This is the guide for a sprung suction-cup stem. The stem's rod slides in it, while a bracket holds it at any chosen height. Sizes are measured from its mouth, on the cup's side.

- Bracket: a clamp with a 20 mm bore, 10 mm thick. The height must be adjustable by at least 40 mm with the whole clamp gripping.
- Bush: a bought plain bearing, 15 x 17 x 20 mm, pressed into the mouth.
- Rod: 14.7 mm round, stroke 20 mm. Its last 30 mm is a hexagon 9.9 mm across flats, ending in a stop 13 mm in diameter that lands on the sleeve's far end.
- The rod carries a hose and may turn no more than 2° either way.
- A spring seat, 21 mm across with a 15.2 mm bore, presses on the mouth with 8 to 20 N.
- Side load: 10 N, 120 mm beyond the mouth.
- 900 needed a year.

The clamp takes 10 mm of length and the setting at least 40 mm, so the sleeve is 56 mm long and gives 44 mm between its chamfers. It is turned from C360 brass, which cuts freely and takes the broached hexagon cleanly. At about 60 g it is heavier than aluminium would be.

- Outside 19.97 mm, a sliding fit in the open clamp.
- Bush seat 17 mm in diameter and 20 mm deep, with a lead-in; 1.5 mm of wall remains round it.
- Below the bush the bore is 15.5 mm, clear of the rod.
- The floor is 8 mm thick at the wall, with a hexagonal hole 10 mm across flats. The 0.1 mm of play lets the rod turn about 1° either way.
- The foot has a 1.5 mm chamfer outside. The flat that remains, out to 17 mm, receives the 13 mm stop.

The part in CadQuery (millimetres):

```python
"""Sleeve."""

from math import radians, tan
import cadquery as cq

LEAD_IN = 0.4  # chamfer on seats and spigots
CLAMP_BORE = 20
SLEEVE_D, SLEEVE_LENGTH, SLEEVE_FOOT, SLEEVE_EDGE = CLAMP_BORE - 0.03, 56, 1.5, 0.3
BUSH_D = 17
BUSH_LENGTH = 20
SLEEVE_BORE, SLEEVE_FLOOR, GUIDE_HEX = 15.5, 8, 10  # the hexagon in the floor keeps the rod from turning


def drill_point(d):
    """Height of the 140 degree cone that a drill leaves."""
    return d / 2 * tan(radians(20))


def blind_hole(d, depth):
    """The room of a drilled hole from z = 0 down."""
    return (
        cq.Workplane("XZ")
        .polyline([(0, 0), (d / 2, 0), (d / 2, -depth), (0, -depth - drill_point(d))])
        .close()
        .revolve(360, (0, 0, 0), (0, 1, 0))
    )


floor = SLEEVE_FLOOR - SLEEVE_LENGTH
guide = (
    cq.Workplane("XY")
    .polygon(6, GUIDE_HEX, circumscribed=True)
    .extrude(-SLEEVE_LENGTH)
    .rotate((0, 0, 0), (0, 0, 1), 30)
)
result = (
    cq.Workplane("XY")
    .circle(SLEEVE_D / 2)
    .extrude(-SLEEVE_LENGTH)
    .faces(">Z")
    .chamfer(SLEEVE_EDGE)
    .faces("<Z")
    .chamfer(SLEEVE_FOOT)
    .cut(blind_hole(SLEEVE_BORE, -floor))
    .faces(">Z")
    .workplane(origin=(0, 0, 0))
    .cskHole(BUSH_D, BUSH_D + 2 * LEAD_IN, 90, depth=BUSH_LENGTH)
    .cut(guide)
)
```
